Wheel suspension on this outdoor robot hangs from steel plate legs, 6 mm thick and 30 mm wide, that stand below a 30 mm square rail. When a wheel hits a kerb, the leg is pushed along the rail and bends about its thin side. A brace is wanted in the corner between leg and rail.

Measured from that corner:
- Load: 2,120 N along the rail at its peak, half at each of two pivot pins.
- The leg reaches 170 mm down and widens above a point 46 mm below the rail; the corner itself holds a weld bead.
- Pivot pins stick 4 mm out of the leg, 57 and 157 mm below the rail. Their clips end 4.4 mm to one side of the brace's middle plane.
- A side cover begins 90 mm along the rail.
- Outdoors, coated with the frame.
- 320 a year.

The load's mean height is 107 mm below the rail, 61 mm below the point where the leg widens. Alone, the leg sees 2,120 × 61 = 129 N m there on a section of 180 mm³, which is 720 MPa and far too much for mild steel. A plate standing in the plane of the load is far stiffer than a thicker leg.

I use a laser-cut triangle of 2 mm S235, 75 mm along the rail and 150 mm down the leg. At the rail the cut inner corner leaves 72 mm of it, a section of 2 × 72² / 6 = 1,728 mm³, so even if it took the whole moment of 227 N m it would see 131 MPa there. Near its lower tip, brace and leg together see about 85 MPa. It ends 7 mm above the lower pin, so almost none of the loaded leg is left unbraced.

Being only 2 mm thick, it passes the pins' clips with 3.4 mm to spare. The 75 mm leg stops 15 mm short of the side cover. The inner corner is cut off by 3 mm to clear the weld bead, and both tips end in 10 mm blunt edges, which weld without burning away.

The part in CadQuery (millimetres):

```python
"""Gusset."""

import cadquery as cq

GUSSET = (75, 150)
GUSSET_T = 2


def make_gusset():
    """Braces a bulkhead's leg to the rail against a kerb."""
    (length, height), toe = GUSSET, 10
    return (
        cq.Workplane("XY")
        .polyline([(3, 0), (length, 0), (length, -toe), (toe, -height), (0, -height), (0, -3)])
        .close()
        .extrude(GUSSET_T / 2, both=True)
    )


result = make_gusset()
```
